Hoses to a welding robot hang from a spring balancer above it and would kink where they turn over. Design a guide that holds them in a gentle curve.

Each robot uses two. One hangs from the balancer's closed hook, made of 6 mm wire, and carries a 14 mm wire conduit and a 12 mm gas line side by side. The other is threaded on a single 26 mm hose and only keeps its bend open. The welding wire feeds badly if its conduit bends tighter than 130 mm radius. The lines should be led through at least 50° of turn, with the hook above the middle of the curve.

The balancer pulls with up to 20 N. The lines slide a little as the robot moves, in warm, dusty air above the arc. We build 40 robots, so 80 guides, a year.

A closed, curved tube with an eye would need a mould with a curved core. At 80 a year I print it in PA12 by laser sintering, which needs no tooling and gives a tough part that hoses slide in easily.

The tube follows an arc of 150 mm radius, above the conduit's 130 mm limit, through 56°. Its bore is 27 mm: the conduit and gas line together take 26 mm, and so does the single hose. The outside is 38 mm, which leaves a wall of 5.5 mm. The lines bear on the mouths of the bore as they slide, and would chafe on square edges, so both mouths have a radius of 3 mm on the inside. It takes up to 1.3° of the full bore at each end and leaves 53°, above the 50° needed; 2.5 mm of the wall stays flat round each mouth.

A triangular ear, 6 mm thick, rises from the middle of the arc. Its 10 mm eye lies 38 mm above the tube's centre line, so the 6 mm hook passes freely and the saddle can swing to suit the lines' pull. The ear is wide at the tube and rounded at the top. Beside the eye, at least 6 mm of material remains on each side: 20 N over 75 mm² is 0.3 MPa.

CAD program (CadQuery, mm):

```python
"""Upper saddle. The origin is the centre of the tube's arc, and +Y points up, to the eye."""

import cadquery as cq

SADDLE_R = 150
SADDLE_ARC = 56
SADDLE_BORE = 27
SADDLE_EYE = 38
MOUTH_R = 3  # inside both ends of the bore, where the lines bear and slide

saddle = (
    cq.Workplane("XZ")
    .moveTo(SADDLE_R, 0)
    .circle(19)
    .circle(SADDLE_BORE / 2)
    .revolve(SADDLE_ARC, (0, 0, 0), (0, 1, 0))
    .rotate((0, 0, 0), (0, 0, 1), 90 - SADDLE_ARC / 2)
)
mouths = saddle.edges("%CIRCLE").edges(cq.selectors.RadiusNthSelector(0))
saddle = mouths.fillet(MOUTH_R)

eye = (
    cq.Workplane("XY")
    .polyline([(-30, SADDLE_R + 14), (30, SADDLE_R + 14), (0, SADDLE_R + SADDLE_EYE + 20)])
    .close()
    .extrude(3, both=True)
    .edges("|Z and >Y")
    .fillet(10)
    .faces(">Z")
    .workplane(origin=(0, SADDLE_R + SADDLE_EYE, 0))
    .hole(10)
)

result = saddle.union(eye)
```
